Please design the floor and the two long sides of a transformer tank's lower pan. It holds hot oil and must not leak in 25 years outdoors.

Heights are from its underside. End plates close it, 1136 mm apart. The tank's thin long walls hang inside it: their outer faces are 434 mm apart and their lower edges are at 130 mm. Their cooling fins start at 150 mm, and the seam along the pan's upper edge needs 4 mm below them.

Two skids, 80 mm wide, cross underneath, 330 mm either side of the middle. The core's four rubber pads and four guide pins stand on the floor above them. Five cross ribs, 12.7 mm thick and 215 mm apart, tie the floor to the sides. In a fault the oil presses on the floor with 0.41 bar. Yearly number: 400.

One sheet of 4.76 mm S235, laser-cut and bent up twice, makes the floor and both sides. The long bottom corners are then bends, which saves 2 x 1136 mm of weld that would have to stay tight under oil.

The inside width is 434 mm, so the long walls lie flat against the sides for their seams. The sides are 146 high: that laps the walls by 16 mm and leaves the 4 mm under the fins for the seam on the edge.

Between two ribs the floor spans 215 - 12.7 = 202 mm. Held at both ribs, it sees 0.5 x 0.041 x (202 / 4.76)² = 37 MPa in the fault, far below yield. The bends have an inside radius of 5 mm. The sheet has no holes, and its ends are cut square for the end plates.

CAD program (CadQuery, mm):

```python
"""Trough."""

import cadquery as cq

WALL_X, WALL_Y = 217, 568  # outer faces of the walls, from the middle
BEND_R = 5
PAN_T = 4.76
PAN_H = 146

inside = (
    cq.Workplane("XY", origin=(0, 0, PAN_T))
    .box(2 * WALL_X, 2 * WALL_Y, PAN_H - PAN_T, centered=(True, True, False))
    .edges("|Y and <Z")
    .fillet(BEND_R)
)

result = (
    cq.Workplane("XY")
    .box(2 * (WALL_X + PAN_T), 2 * WALL_Y, PAN_H, centered=(True, True, False))
    .edges("|Y and <Z")
    .fillet(BEND_R + PAN_T)
    .cut(inside)
)
```
